Three joints in a vacuum pump's cooling circuit each connect two stainless water tubes end to end.

- Tubes: 6 mm outside, 4.8 mm bore, in line, with 1 mm between their ends.
- The passage must not narrow below the tubes' own bore.
- At two of the joints the pump's wall is 6 mm from the middle of the gap, measured along the tube. The joint must stay clear of it, so that a leak shows in the room and cannot reach the vacuum.
- A second tube runs parallel, 17 mm away between centres.
- At the two joints near the wall, a 6 mm cooling tube wound on the wall crosses at right angles, 3 mm from the middle of the gap toward the wall. At the nearer joint the centre lines pass 7.6 mm apart.
- Water at up to 4 bar and 20 to 30 °C. The joint is permanent and goes through a vacuum furnace with the pump.
- 1,200 a year.

At 4 bar the tubes are pushed apart by only 0.4 × π/4 × 6.1² = 12 N, so sealing and location decide the shape.

The sleeve is turned from 304L, 9 mm outside and 8 mm long. Each end has a 6.1 mm socket, 3.7 mm deep, which leaves 0.05 mm all round for braze. A 0.6 mm stop between the sockets keeps the sleeve centred on the gap, with 0.2 mm to spare at each tube end. The stop is bored 4.8 mm, so the passage never narrows.

Half the length is 4 mm, which leaves about 2 mm of air to the pump's wall along the tube. The crossing tube is tighter: 7.6 − 3 − 4.5 = 0.1 mm, so it must lie no closer than that when the sleeve goes on. One outer edge has a 0.8 mm chamfer.

CAD program (build123d, mm):

```python
"""Water sleeve. Two sockets with a stop between them."""

from build123d import *

BRAZE_GAP = 0.05
PIPE_D = 6
PIPE_WALL = 0.6
SLEEVE_D = 9
SLEEVE_L = 8
SLEEVE_LAP = 3.7
SLEEVE_BORE = PIPE_D + 2 * BRAZE_GAP


def turned(*corners):
    """A solid of revolution through corners (r, z) or (r, z, chamfer)."""
    with BuildPart() as part:
        with BuildSketch(Plane.XZ) as section:
            Polygon(*[c[:2] for c in corners], align=None)
            for r, z, size in (c for c in corners if len(c) == 3):
                chamfer(section.vertices().sort_by_distance((r, z))[0], size)
        revolve(axis=Axis.Z)
    return part.part


r, socket, bore, half = SLEEVE_D / 2, SLEEVE_BORE / 2, PIPE_D / 2 - PIPE_WALL, SLEEVE_L / 2
stop = half - SLEEVE_LAP

result = turned((socket, -half), (r, -half), (r, half, 0.8), (socket, half), (socket, stop), (bore, stop), (bore, -stop), (socket, -stop))
```
